A gear's teeth reach into a window in the back plate of a sliding head. At the bottom of the stroke this window comes into the open, where fingers or grit could enter. Close it from behind without touching the gear.

Datum is the window's centre on the plate's back face. The plate is 11 mm thick, and the window is 72 x 28 mm with 4 mm corners. The gear's axis is vertical, 46 mm ahead of the back face. Its tip radius is also 46 mm and its teeth are 20 mm high, centred on the window. The plate has M4 threads 43 mm to each side. Screw heads on the plate begin 17 mm above the centre, and guide rails pass 12.5 mm behind the plate. A fixed stop, 40 mm wide and in line with the window's centre, stands 4 mm behind the plate; at the top of the stroke its lower edge is 17 mm above the centre. There is no load beyond a knock. 60 a year.

The teeth come exactly level with the plate's back face, so a flat cover would rub. The guard needs a hollow, and with it enough thickness.

It starts as a laser-cut blank of 5 mm S235, which is then milled and zinc plated. The flange is 102 x 30 x 3 mm; its upper edge is 15 mm from the centre, 2 mm below the screw heads. At the top of the stroke this edge is also 2 mm below the fixed stop, so the two never lap. A spigot 2 mm high, 71.2 x 27.2 mm, enters the window with 0.4 mm of play all round and brings the holes near their threads. The screws, with 0.25 mm of play all round, then locate the guard.

The hollow is 36 x 24 mm and leaves a 2 mm floor, which is 1 mm from the teeth. Level with the spigot's face the gear is 27 mm wide, so there are 4.6 mm on each side, and 2 mm above and below the teeth. Two 4.5 mm holes take the M4 screws from behind.

The part in build123d (millimetres):

```python
"""Gear guard. Its flange lies on the back of the plate.

z = 0 is the guard's rear face, 3 mm behind the datum; z points forward into the window, and y up.
"""

from build123d import *

UP = (0, 0, 1)
SIDES = (-1, 1)
CUT = Mode.SUBTRACT
CLEAR = {3: 3.4, 4: 4.5, 5: 5.5, 6: 6.6, 8: 9, 10: 11}  # ISO 273 medium
GEAR_WINDOW = (72, 28)
GUARD_W = 102
GUARD_H = 30
GUARD_T = 3
GUARD_SPIGOT = 2
GUARD_PLAY = 0.8
GUARD_FLOOR, GUARD_RELIEF = 2, (36, 24, 4)  # width, height and corner radius
GUARD_SCREWS = [(s * 43, 0, 0) for s in SIDES]


def rods(d, length, along, spots, mode=Mode.ADD):
    with Locations(*[Plane(at, z_dir=along) for at in spots]):
        Cylinder(d / 2, length, align=(Align.CENTER, Align.CENTER, Align.MIN), mode=mode)


def rounded(w, h, r, z0, z1):
    with BuildSketch(Plane.XY.offset(z0)) as outline:
        RectangleRounded(w, h, r)
    extrude(outline.sketch, z1 - z0)


def gear_guard_blank():
    with BuildPart() as blank:
        rounded(GUARD_W, GUARD_H, 3, 0, GUARD_T + GUARD_SPIGOT)
        rods(CLEAR[4], GUARD_T + GUARD_SPIGOT, UP, GUARD_SCREWS, CUT)
    return blank.part


with BuildPart() as guard:
    add(gear_guard_blank())
    split(bisect_by=Plane.XY.offset(GUARD_T), keep=Keep.BOTTOM)
    rounded(*(size - GUARD_PLAY for size in GEAR_WINDOW), 4, GUARD_T, GUARD_T + GUARD_SPIGOT)
    with BuildSketch(Plane.XY.offset(GUARD_FLOOR)):
        RectangleRounded(*GUARD_RELIEF)
    extrude(amount=GUARD_T, mode=CUT)

result = guard.part
```
